A robot's floor stand has a cross beam at each end, and this piece is the upper face of that beam, on which a 25 mm adapter plate rests and is bolted down. It lies on a web 8 mm thick and fills the 880 mm between the two side beams, whose upper faces are 12 mm thick and must be flush with it. From the middle of the beam, M20 bolts come up from below at ±260 mm along it and 42 mm to one side of the web's centre. In an emergency stop a bolt may pull with up to 14 kN. The stand is welded and painted and lives on wet concrete; 600 pieces a year.

A plain flat, 160 × 12 × 880 mm, is all the beam needs here. Twelve millimetres make it flush with the side beams, so the adapter plate lies on one level.

The bolts pull 38 mm out from the web's face. If 200 mm of the flange share the load, the stress is 14,000 × 38 / (200 × 12² / 6) = 111 MPa, well inside S235. A width of 160 mm leaves 38 mm from each bolt's centre to the edge, and the bolt's head clears the web by about 20 mm, enough for a spanner.

The two holes are 22 mm, so the M20 bolts still find their threads after the welds have pulled the frame a little. The piece is sawn from flat bar and drilled in a jig before welding, while it is easy to handle. Paint follows on the finished stand.

CAD program (FreeCAD, mm):

```python
"""Top flange, centred on the origin: x points up, z runs along the beam, and the bolts lie on the +y side of the web."""

import FreeCAD as App
import Part
from FreeCAD import Vector

CLEAR = {3: 3.4, 4: 4.5, 5: 5.5, 6: 6.6, 8: 9, 10: 11, 12: 13.5, 20: 22}
STAND_Y = 1200
BEAM, BEAM_FLANGE, BEAM_WEB = 160, 12, 8  # HE 160 sections welded up from flats
CROSS_LENGTH = STAND_Y - 2 * BEAM
X = Vector(1, 0, 0)

PLATE_BOLT_OFFSET, PLATE_BOLT_Y = (BEAM + BEAM_WEB) / 4, 260

flange = Part.makeBox(BEAM_FLANGE, BEAM, CROSS_LENGTH, Vector(-BEAM_FLANGE / 2, -BEAM / 2, -CROSS_LENGTH / 2))
holes = [Part.makeCylinder(CLEAR[20] / 2, BEAM_FLANGE + 2, Vector(-BEAM_FLANGE / 2 - 1, PLATE_BOLT_OFFSET, way * PLATE_BOLT_Y), X)
         for way in (1, -1)]

result = flange.cut(holes)
Part.show(result)
```
